This is the floor of an ion pump controller, and everything inside stands on it. Datum: middle of the floor's rear edge, top face; x right seen from behind, y forward, in mm. The front plate is at y 392.

- Host rails: flat, x ±63, tops 6 below datum.
- M3 threads in the feet above: x 0 and ±88 at y 7, 360, 385; x -85, -41.5, 2 at y 135, 267; x 42 at y 83, 267.
- Processor board: underside 19 up, M3 screws at x -90, 30, y 19.5 and x -90, -30, 30, y 107.5.
- Supply's earth wire: M4 at (86, 36).
- Cover: inner sides 199.6 apart, M3 screws 8.9 up, at y 21, 176, 375 left and 7, 196, 385 right.
- Panel flanges start 17.5 up at the sides.

The rails carry the 6.6 kg box. Dry room, 10 to 40 °C. 600 a year.

The tray carries 6.6 kg on two rails and gives the feet, the processor board and the cover's side screws their places. I make it of 1 mm DC01 steel, laser-cut, bent and zinc-plated. That needs no mould or die of its own, and steel carries the earth.

If all 65 N sat midway between the rails, the floor would see 65 x 126/4 = 2,050 N mm. Taking off five screw holes in full leaves 373 mm of steel, at 33 MPa. DC01 yields at 140 MPa or more.

The runners are bent into the floor, which saves two strips and their fixings. They stand 5 mm below it, so the 2.4 mm screw heads clear the rails by 2.6 mm. Their sides slope at 60° to clear our brake's die.

The lips are 18 mm high and end 0.5 mm below the panel flanges. They hold six clinch nuts, because no hand reaches inside once the cover is on. The 17 holes for screws from below are 3.8 mm, which lets a foot sit 0.4 mm off.

CAD program (CadQuery, mm):

```python
"""Tray. x and y run from the datum, but z = 0 is the front plate's lower edge, 16.1 mm below it."""

from math import radians, tan
import cadquery as cq

T = 1
BEND_R = 1
SCREW_IN = 7
CLEAR_M3 = 3.8
CLINCH_M3 = 4.2
W, H, D = 201.6, 146.8, 392
PLATE_H = 177
BOTTOM = (PLATE_H - H) / 2
TRAY_X = W / 2 - T - 0.1
TRAY_LIP = 18
FOOT_SCREW_X, SIDE_SCREW_Z = 88, 25
NEAR_SCREW_Y = (SCREW_IN, D / 2, D - SCREW_IN)
FAR_SCREW_Y = (21, 176, 375)  # no side screw goes in if the cover is turned round
RUNNER_X, RUNNER_W, RUNNER_H, RUNNER_SLOPE = 63, 16, 5, 60
BULKHEAD_Y = 353
WALL_END = 312
TAB_L = 30
CARD_PITCH, CARD_START, CARD_FOOT = 43.5, 120, 9
CARD_X = [-94 + i * CARD_PITCH for i in range(3)]
SUPPLY_WALL_X, SUPPLY_START, SUPPLY_FOOT = 57, 68, 15
BOND_X, BOND_Y = 86, 36
CPU_BOARD_AT = (-95, 2.5)
CPU_BOARD_HOLES = [(5, 17), (125, 17), (5, 105), (65, 105), (125, 105)]
UP = (0, 0, 1)

FOOT_ROWS = [(x, y) for y in (SCREW_IN, BULKHEAD_Y + SCREW_IN, D - SCREW_IN) for x in (-FOOT_SCREW_X, 0, FOOT_SCREW_X)]
WALLS = [*[(x, 1, CARD_START, CARD_FOOT) for x in CARD_X], (SUPPLY_WALL_X, -1, SUPPLY_START, SUPPLY_FOOT)]
WALL_FOOT = [(x + side * foot, y) for x, side, start, foot in WALLS for y in (start + TAB_L / 2, WALL_END - 1.5 * TAB_L)]
FOOT_SEATS = FOOT_ROWS + WALL_FOOT
CPU_POSTS = [(CPU_BOARD_AT[0] + x, CPU_BOARD_AT[1] + y) for x, y in CPU_BOARD_HOLES]


def fold(corners):
    """The section of bent sheet whose middle runs through the corners."""
    points = [cq.Vector(*c) for c in corners]
    ways = [(b - a).normalized() for a, b in zip(points, points[1:])]
    mitres = [
        (a + b).cross(cq.Vector(*UP)) * (T / 2 / (1 + a.dot(b)))
        for a, b in zip([cq.Vector(), *ways], [*ways, cq.Vector()])
    ]
    outline = [p + m for p, m in zip(points, mitres)] + [p - m for p, m in zip(points, mitres)][::-1]
    section = cq.Sketch().polygon([p.toTuple() for p in [*outline, outline[0]]])
    for p, before, after in zip(points[1:], ways, ways[1:]):
        for side, radius in ((1, BEND_R), (-1, BEND_R + T)):
            corner = p + (after - before) * (side * T / 2)
            section = section.vertices(cq.selectors.NearestToPointSelector(corner.toTuple())).fillet(radius).reset()
    return section


def drill(plane, origin, places, d):
    """Pins that pierce the sheet at the places."""
    return cq.Workplane(plane, origin=origin).pushPoints(places).circle(d / 2).extrude(3 * T)


x, z = TRAY_X - T / 2, BOTTOM + T / 2
sole, root = RUNNER_W / 2, RUNNER_W / 2 + RUNNER_H / tan(radians(RUNNER_SLOPE))
half = [
    (RUNNER_X - root, z),
    (RUNNER_X - sole, z - RUNNER_H),
    (RUNNER_X + sole, z - RUNNER_H),
    (RUNNER_X + root, z),
    (x, z),
    (x, BOTTOM + TRAY_LIP),
]
floor = (0, 0, BOTTOM - T)

result = (
    cq.Workplane("XZ")
    .placeSketch(fold([(-u, v) for u, v in half[::-1]] + half))
    .extrude(-D)
    .cut(drill("XY", floor, FOOT_SEATS, CLEAR_M3))
    .cut(drill("XY", floor, CPU_POSTS, CLINCH_M3))
    .cut(drill("XY", floor, [(BOND_X, BOND_Y)], 4))
    .cut(drill("YZ", (-W / 2, 0, 0), [(y, SIDE_SCREW_Z) for y in FAR_SCREW_Y], CLINCH_M3))
    .cut(drill("YZ", (W / 2 - 3 * T, 0, 0), [(y, SIDE_SCREW_Z) for y in NEAR_SCREW_Y], CLINCH_M3))
)
```
